Two taper roller bearings carry a robot's tilting wrist, and their preload is set by what lies under one trunnion. Design that spacer; one goes into each of 600 robots a year.

The trunnion sits in a round recess 80 mm across. Six M10 screws hold it, on a 62 mm circle at 0°, 45°, 135°, 180°, 225° and 315°. Its bore is 44 mm. Motor cables come through that bore and leave the recess through a way 26 mm wide, which runs outwards from the centre at 270°. They must not touch a sharp edge.

The nominal gap to fill is 0.46 mm. The fitter measures the real one and picks the thickness to suit. The joint is clamped hard and must not settle.

Preload depends on a few hundredths of a millimetre, so the spacer must be hard, flat and of even thickness. Rolled 301 shim stock is all three. Laser cutting needs no tool, and the same outline serves every thickness the fitter may pick; 0.46 mm is the nominal one.

The outline is a rounded octagon, 76.7 mm across its flats. It drops into the 80 mm recess with about 1 mm to spare at the corners. It has a 44 mm hole like the trunnion's, and six 11 mm holes for the screws.

A thin edge across the cable way could cut the cables. The shim is therefore open there: a 28 mm slot runs out through the rim, 1 mm back from each side of the way. No screw stands at 270°, so the slot costs no clamping point. None stands at 90° either, so the shim also goes in half a turn round, and its thin edge then lies across the cables. The fitter must see the slot over the cable way before the trunnion goes on.

The model, in FreeCAD:

```python
"""Trunnion shim."""

import math
import FreeCAD as App
import Part
from FreeCAD import Vector

CLEAR = {3: 3.4, 4: 4.5, 5: 5.5, 6: 6.6, 8: 9, 10: 11, 12: 13.5, 16: 17.5}
CENTRE = Vector(0, 0, 0)


def polar(radius, angle, centre=CENTRE):
    return centre + Vector(radius * math.cos(math.radians(angle)), radius * math.sin(math.radians(angle)), 0)


def circle_of(d, count, start=0, centre=CENTRE, skip=()):
    return tuple(polar(d / 2, start + 360 * k / count, centre) for k in range(count) if k not in skip)


TRUNNION_PILOT, SHIM = 80, 0.46  # the shim is chosen at assembly, and sets the preload of the tilt bearings
TRUNNION_BORE = 44
TRUNNION_SCREWS = circle_of(62, 8, skip=(2, 6))
CABLE_WAY = 26  # its width; it runs outwards from the centre at 270 degrees, which is -Y here


def outline(d, count, radius):
    """A regular polygon with its corners on a circle of diameter d, rounded to radius."""
    half = 180 / count
    centres = circle_of(d - 2 * radius / math.cos(math.radians(half)), count)
    arcs = [[polar(radius, 2 * half * k + turn, centre) for turn in (-half, 0, half)] for k, centre in enumerate(centres)]
    edges = []
    for here, after in zip(arcs, arcs[1:] + arcs[:1]):
        edges.append(Part.Arc(*here).toShape())
        edges.append(Part.LineSegment(here[-1], after[0]).toShape())
    return Part.Face(Part.Wire(edges))


foot = outline(83, 8, 30).extrude(Vector(0, 0, SHIM))

holes = [Part.makeCylinder(CLEAR[10] / 2, SHIM, spot) for spot in TRUNNION_SCREWS]
# the seam of the bore lies in the cable way
bore = Part.makeCylinder(TRUNNION_BORE / 2, SHIM).rotated(CENTRE, Vector(0, 0, 1), -90)

# open over the cable way, so that no edge meets the cables
width, height = CABLE_WAY + 2, TRUNNION_PILOT / 2
window = Part.makeBox(width, height, SHIM, Vector(-width / 2, -TRUNNION_PILOT / 3 - height / 2, 0))

result = foot.cut(holes + [bore, window]).removeSplitter()
Part.show(result)
```
